Grippers are bolted to the last piece of a heavy robot's wrist, which is to be designed. They follow ISO 9409-1-125-6-M10: rim 160 mm, six M10 on a 125 circle, a 10 mm dowel and a centre recess of 80. Behind it turns a reducer's output, 104 across, with eight 9 mm holes on a 76 mm circle, whose screws come from behind, and a 10 mm hole on the same circle for a pin that is pressed into the new piece. The gripper's face lies 21 in front of the output's face. A grease passage in the output opens at 38 mm radius and needs a way out at the rim. The load is 220 kg, with 780 N m of static tilt at the gripper's face and 1030 N m of torque at the peak. Spray and heat are normal, and grippers are changed often. Quantity: 200 a year.

Frequent gripper changes wear threads, so the flange is of 42CrMo4, turned, drilled from both sides and blackened.

A 3 mm deep pocket in the back centres it on the 104 mm output and makes the rim 24 mm thick. That holds M10 threads 16 long, drilled to 19, with 5 mm of steel behind, so they stay blind and grease can't reach them.

Eight M8 screws at about 29 kN each grip 8 × 29 × 0.15 × 0.038 = 1.3 kN m by friction, above the 1030 N m peak. Their blind holes end 5.5 mm under the gripper's face. The standard's 80 mm recess, 8 deep, would cut them open. I make it 50 mm instead, which misses the standard: grippers with the full spigot need an adapter.

The grease passage meets a cross hole from the rim, shut by an M8 x 1 plug. A reamed hole and a milled mark on the rim show the zero position.

The part in CadQuery (millimetres):

```python
"""Tool flange. z = 0 is the wrist's centre: the output's face lies at z = 219, and the gripper's at z = 240."""

import math
import cadquery as cq

HAND_LENGTH = 240
LEAD = 0.5
J6_FACE = 219
FLANGE, FLANGE_CIRCLE, FLANGE_BACK, FLANGE_RECESS = 160, 125, 216, 50
CARRIER = 104
CARRIER_CIRCLE = 76
DOWEL = 10
GREASE_WAY = 7
FLANGE_DOWEL_ANGLE, RECESS_DEPTH = 150, 8
MIDDLE = (FLANGE_BACK + HAND_LENGTH) / 2


def polar(radius, angle):
    return radius * math.cos(math.radians(angle)), radius * math.sin(math.radians(angle))


FLANGE_SECTION = [(0, J6_FACE), (CARRIER / 2, J6_FACE), (CARRIER / 2, FLANGE_BACK + LEAD), (CARRIER / 2 + LEAD, FLANGE_BACK),
                  (FLANGE / 2 - 1, FLANGE_BACK), (FLANGE / 2, FLANGE_BACK + 1), (FLANGE / 2, HAND_LENGTH - 2), (FLANGE / 2 - 2, HAND_LENGTH), (FLANGE_RECESS / 2 + 1, HAND_LENGTH),
                  (FLANGE_RECESS / 2, HAND_LENGTH - 1), (FLANGE_RECESS / 2, HAND_LENGTH - RECESS_DEPTH), (0, HAND_LENGTH - RECESS_DEPTH)]

gripper_face = cq.Workplane("XY", origin=(0, 0, HAND_LENGTH))
output_face = cq.Workplane(cq.Plane((0, 0, J6_FACE), (1, 0, 0), (0, 0, -1)))
zero_side = cq.Workplane("ZX", origin=(0, FLANGE / 2, MIDDLE))

piece = cq.Workplane("XZ").polyline(FLANGE_SECTION).close().revolve(360, (0, 0, 0), (0, 1, 0))

# Zero mark
piece = piece.cut(cq.Workplane("XY", origin=(0, 0.5 - FLANGE / 2, MIDDLE)).box(10, 3, 50))

# Gripper's side: M10 threads and a dowel
piece = (
    piece.copyWorkplane(gripper_face)
    .polarArray(FLANGE_CIRCLE / 2, 0, 360, 6)
    .cboreHole(8.5, 10, 16, 19)
    .copyWorkplane(gripper_face)
    .pushPoints([polar(FLANGE_CIRCLE / 2, FLANGE_DOWEL_ANGLE)])
    .hole(DOWEL, 12)
)

# Carrier's side: M8 threads and a dowel
piece = (
    piece.copyWorkplane(output_face)
    .polarArray(CARRIER_CIRCLE / 2, 22.5, 360, 8)
    .cboreHole(6.8, 8, 13, 15.5)
    .copyWorkplane(output_face)
    .pushPoints([(CARRIER_CIRCLE / 2, 0)])
    .hole(DOWEL, 14)
)

# Zero hole for the pin of a gauge
piece = piece.copyWorkplane(zero_side).hole(6, 7)

# The grease way that meets the carrier's, and the port that crosses it
way = (
    cq.Workplane("XY", origin=(CARRIER_CIRCLE / 2, 0, J6_FACE))
    .circle(GREASE_WAY / 2)
    .extrude(14)
)
port = (
    cq.Workplane("YZ", origin=(CARRIER_CIRCLE / 2, 0, J6_FACE + 9))
    .circle(7 / 2)
    .extrude(FLANGE / 2 - 12 - CARRIER_CIRCLE / 2)
    .faces(">X")
    .workplane()
    .circle(8 / 2)
    .extrude(12 + 3)
)
grease = cq.Workplane("XY").add(way).add(port).rotate((0, 0, 0), (0, 0, 1), 45)
piece = piece.cut(grease)

result = piece
```
